The motors of a toy quadcopter stand in plastic sleeves that grip them, and each needs a second hold against creeping up or turning. With z = 0 at the can's end, the 8.5 mm can stands 2.5 mm out of a sleeve 10.4 mm in outside diameter; two solder tags, 1 x 0.3 mm, rise 2.2 mm from the end at 2.3 mm either side of its middle, and must stay open to the iron. The motor's reaction is 2.3 mN m at the peak, the can gets warm, and a repairer has to remove the piece by hand; 480,000 are needed a year.

A rubber boot can grip two different diameters and still come off by hand, once the leads, which are soldered to the tags above its closed windows, have been unsoldered. It is moulded 0.4 mm under size on both can and sleeve, a stretch of 4 to 5%. The step between the two bores sits at the sleeve's mouth, and the skirt reaches 2 mm down the sleeve. Its lowest 0.4 mm flares, so it starts easily.

The 1 mm roof lies on the can's end and resists lifting. Two 3 mm windows let the tags through, and they stand 1.2 mm above the roof for soldering. Two small ears, 1.8 mm high, give the fingers something to pull.

EPDM stands the can's warmth and outdoor air. The boot is cured in a shut mould parted at the rim. Being soft, it strips off the stepped core. Its grip is an addition to the sleeve's and is not counted on in a fall.

The part in FreeCAD (millimetres):

```python
"""Motor cap."""

import math
import FreeCAD as App
import Part
from FreeCAD import Vector

FOAM_DRAFT = 2
POD_DECK = 30
SLEEVE_D, SLEEVE_TOP = 10.4, 47.5
CAP_D, CAP_SKIRT, CAP_ROOF, CAP_WINDOW, CAP_STRETCH = 12.4, 4.5, 1, 3, 0.4
CAP_EAR, CAP_EAR_AT = (2.4, 1.2, 1.8), (-2.2, 4.4)
MOTOR_D = 8.5
MOTOR_LONG = 20
TAG_Y = 2.3


def slot(length, width, inset, z):
    """The outline of a slot along x, drawn in by the inset, at height z."""
    x, r = (length - width) / 2, width / 2 - inset
    return Part.Wire([
        Part.makeLine(Vector(-x, -r, z), Vector(x, -r, z)),
        Part.Arc(Vector(x, -r, z), Vector(x + r, 0, z), Vector(x, r, z)).toShape(),
        Part.makeLine(Vector(x, r, z), Vector(-x, r, z)),
        Part.Arc(Vector(-x, r, z), Vector(-x - r, 0, z), Vector(-x, -r, z)).toShape(),
    ])


can, sleeve, step = (MOTOR_D - CAP_STRETCH) / 2, (SLEEVE_D - CAP_STRETCH) / 2, SLEEVE_TOP - POD_DECK - MOTOR_LONG + 0.2
shoulder = (CAP_D / 2 - 0.15, CAP_ROOF)
points = [(0, 0), (can, 0), (can + 0.04, step), (sleeve, step), (sleeve + 0.04, 0.4 - CAP_SKIRT), (sleeve + 0.4, -CAP_SKIRT), (CAP_D / 2, -CAP_SKIRT),
          shoulder, (0, CAP_ROOF), (0, 0)]
section = Part.Face(Part.makePolygon([Vector(x, 0, z) for x, z in points]))
cap = section.revolve(Vector(0, 0, 0), Vector(0, 0, 1), 360)
rim = [e for e in cap.Edges if isinstance(e.Curve, Part.Circle) and abs(e.CenterOfMass.z - CAP_ROOF) < 0.01]
cap = cap.makeFillet(0.6, rim)

# The ears start inside the roof and taper upwards
ear_height = CAP_EAR[2] + 0.5
inset = ear_height * math.tan(math.radians(FOAM_DRAFT))
ear = Part.makeLoft([slot(*CAP_EAR[:2], 0, 0), slot(*CAP_EAR[:2], inset, ear_height)], True, True)
ears = []
for side in (-1, 1):
    place = App.Placement(Vector(CAP_EAR_AT[0], side * CAP_EAR_AT[1], CAP_ROOF - 0.5), App.Rotation(Vector(0, 0, 1), side * 27))
    ears.append(ear.transformed(place.toMatrix()))
cap = cap.multiFuse(ears).removeSplitter()

for y in (-TAG_Y, TAG_Y):
    cap = cap.cut(Part.makeCylinder(CAP_WINDOW / 2, CAP_ROOF, Vector(0, y, 0)))

result = cap
Part.show(result)
```
